Two wooden handles on a hand plane are each held down by a threaded rod, and each needs a nut sunk in the wood; one design must serve both, 40,000 a year. The rods are No. 12-24 (5.5 mm, 1.058 mm pitch) and stand 8 mm past the nut's seat. Both counterbores are 11.1 mm in diameter, with the seat 18.3 mm below the surface in the front handle and about 20 mm in the rear one. Under the seat the bore is 7.9 mm in front and 6 mm at the rear, where the pull reaches 300 N. The top stays in view and under the palm, is tightened with a screwdriver, and must be able to follow 2 mm of shrinkage in damp and dry seasons.

A plain barrel fills the counterbore: 10.8 mm in diameter, which leaves 0.15 mm all round, and 18 mm long, so that it stays 0.3 mm below the front handle's surface. Brass C360 turns and taps quickly from bar, which suits 40,000 a year, and nickel plating keeps the visible end clean.

The end chamfers are only 0.2 mm, because the flat that bears on the wood is small. At the rear it is a ring from 6 to 10.4 mm, 57 mm², and 300 N gives 5.3 MPa.

The thread is blind, so the top shows nothing but a slot, 1.2 mm wide and 1.6 mm deep. Full thread runs 11.7 mm up from the bottom; the rod uses 8 mm, so 2 mm of take-up is there with some to spare. About 1.6 mm of brass remains between the drill's point and the slot.

CAD program (CadQuery, mm):

```python
"""Barrel nut. Its top on z = 0."""

from math import radians, tan
import cadquery as cq

NO12 = 5.5
NO12_DRILL = 4.5
ENGAGE, TAP_PAST, DRILL_PAST = 8, 1.7, 3.4  # thread in use, and how far tap and drill pass it
SLOT_W, SLOT_DEEP = 1.2, 1.6  # for the screwdriver
NUT_D = 10.8
NUT_L = 18
NUT_EDGE, TAKE_UP = 0.2, 2  # its chamfer, and its spare thread for when the wood shrinks


def tapped(thread, drill, depth):
    """A blind tapped hole, up from z = 0."""
    point = drill / 2 / tan(radians(59))
    return (
        cq.Workplane("XZ")
        .polyline([
            (0, 0),
            (thread / 2, 0),
            (thread / 2, depth + TAP_PAST),
            (drill / 2, depth + TAP_PAST),
            (drill / 2, depth + DRILL_PAST),
            (0, depth + DRILL_PAST + point),
        ])
        .close()
        .revolve(360, (0, 0, 0), (0, 1, 0))
    )


nut = cq.Workplane("XY").circle(NUT_D / 2).extrude(-NUT_L).edges("%CIRCLE").chamfer(NUT_EDGE)
nut = nut.cut(tapped(NO12, NO12_DRILL, ENGAGE + TAKE_UP).translate((0, 0, -NUT_L)))
slot = cq.Workplane("XY").rect(2 * NUT_D, SLOT_W).extrude(-SLOT_DEEP)

result = nut.cut(slot)
```
